The arm of a training robot stands on a post between two horizontal S235 plates, 490 mm square on the floor and 350 mm square on top, with 370 mm between their facing sides. From the common vertical centre line, the top plate has M16 through threads at ±130 mm in both directions, which must stay clear, and Ø6.6 mm drain holes at ±88 mm, which must empty inside the post and from there run out near the floor. In hard braking the arm tilts the post with 1.2 kN·m and its end stop twists it with 2.9 kN·m; the wrist, 1.4 m out, should move less than 0.2 mm from the post's tilt, and 100 posts are needed a year for indoor use.

Stiffness and the hole pattern decide this part; strength hardly matters. Square S235 tube, 220 mm wide with a 6 mm wall, is sawn to 370 mm and welded to both plates. Its inside is 208 mm wide, so the drains at ±88 mm open into it, and its outside ends at 110 mm, clear of the M16 threads.

The second moment of area is about 3.8 × 10⁷ mm⁴. Under 1.2 kN·m the top tilts by M·L/(E·I) = 5.5 × 10⁻⁵, or 0.08 mm at the wrist. A 120 mm tube with the same wall would give about 0.5 mm. Twisting adds only about 5 MPa of shear.

One Ø12 mm hole in a single wall, centred 10 mm above the floor plate, lets out water and oil that stand over 4 mm deep. They do not get that deep while the floor plate has a Ø40 mm welding vent in its middle: it lies 4 mm below the hole's lower edge, takes them first and leads them under the plate. The floor plate's designer is therefore asked to leave that vent out and keep the plate closed inside the post; the Ø12 mm hole and the top plate's drains let the hot air out without it.

CAD program (build123d, mm):

```python
"""Pedestal post."""

import math
from build123d import *

PEDESTAL_HIGH = 410
FLOOR_PLATE_T = 20
TOP_PLATE_T = 20
POST, POST_WALL = 220, 6
POST_DRAIN, POST_DRAIN_D = (0, 10), 12
ACROSS = Plane.YZ
UP = Plane.XY
MIDDLE = [(0, 0)]
CUT = Mode.SUBTRACT


def moved(plane, at):
    return Plane(plane.from_local_coords((*at, 0)), plane.x_dir, plane.z_dir)


def rod(plane, d, z0, z1, at=MIDDLE, mode=Mode.ADD):
    with Locations(*[moved(plane, p).offset((z0 + z1) / 2) for p in at]):
        Cylinder(d / 2, abs(z1 - z0), mode=mode)


def bore(plane, d, z0, z1, at=MIDDLE):
    rod(plane, d, z0, z1, at, CUT)


def slab(plane, w, h, z0, z1, at=MIDDLE, r=0, taper=0, mode=Mode.ADD):
    with BuildSketch(plane.offset(z0), mode=Mode.PRIVATE) as outline:
        with Locations(*at):
            RectangleRounded(w, h, r) if r else Rectangle(w, h)
    extrude(outline.sketch, abs(z1 - z0), dir=plane.z_dir * math.copysign(1, z1 - z0), taper=taper, mode=mode)


high = PEDESTAL_HIGH - FLOOR_PLATE_T - TOP_PLATE_T
with BuildPart() as post:
    slab(UP, POST, POST, 0, high, r=2 * POST_WALL)
    slab(UP, POST - 2 * POST_WALL, POST - 2 * POST_WALL, 0, high, r=POST_WALL, mode=CUT)
    bore(ACROSS, POST_DRAIN_D, 0, POST, [POST_DRAIN])

result = post.part
```
